- Seats the ball back of a bronze thrust shoe, which keeps a shear's sliding beam from moving endways. One at each end of the beam, 120 a year.
- Datum: the outer face of the beam's end plate. A hole in it, 30 mm across and 25 mm deep, takes the socket. Grease arrives at the hole's bottom.
- The hardened way that the shoe slides on is 20 mm from that face.
- The shoe is 50 mm across. Its back is a sphere of 30 mm radius, centred on the hole's axis 33 mm out from the datum. A 5 mm drilling leads grease through it to the way.
- End thrust: 11.5 kN in a cut.
- The shoe rocks up to 2° either way as the beam's slope is changed.

Everything here is round about one axis, so the socket is turned from C45 bar, a good partner for the bronze shoe.

A spigot 20 mm long presses into the end plate with 0.07 mm of interference. Being 5 mm shorter than the hole, it leaves a chamber for grease at the bottom. A 16 mm bore carries the grease up to the ball and stays open to the shoe's drilling as it rocks.

The head is 56 mm across and 14 mm high, which leaves 6 mm to the way. Its spherical seat has a radius of 30.02 mm, 0.02 over the ball for an oil film. The seat's rim is 46 mm across, so the thrust spreads over about 1,500 mm², or 7.7 MPa. The flat under the head bears on the end plate, so the press fit only locates the socket and does not carry the thrust.

CAD program (CadQuery, mm):

```python
"""Shoe socket. Pressed into the end plate, whose face is z = 0."""

import cadquery as cq

OIL_FILM = 0.02
SHOE_SPIGOT = 30
SHOE_IN = 20
SHOE_BALL, SHOE_CENTRE, SHOE_POCKET, SOCKET_D, SOCKET_H = 30, 33, (16, 1), 56, 14  # radius of the shoe's ball back and height of its centre; diameter of the socket's grease bore (the 1 is not used here); diameter and height of the socket's head

spigot = SHOE_SPIGOT / 2 + 0.035
socket = (
    cq.Workplane("XZ")
    .polyline([
        (0, -SHOE_IN),
        (spigot - 1, -SHOE_IN),
        (spigot, 2 - SHOE_IN),
        (spigot, 0),
        (SOCKET_D / 2, 0),
        (SOCKET_D / 2, SOCKET_H),
        (0, SOCKET_H),
    ])
    .close()
    .revolve(360, (0, 0), (0, 1))
    .cut(cq.Workplane("XY", origin=(0, 0, SHOE_CENTRE)).sphere(SHOE_BALL + OIL_FILM))
    .cut(cq.Workplane("XY", origin=(0, 0, -SHOE_IN)).circle(SHOE_POCKET[0] / 2).extrude(SHOE_IN + SOCKET_H))
)

result = socket
```
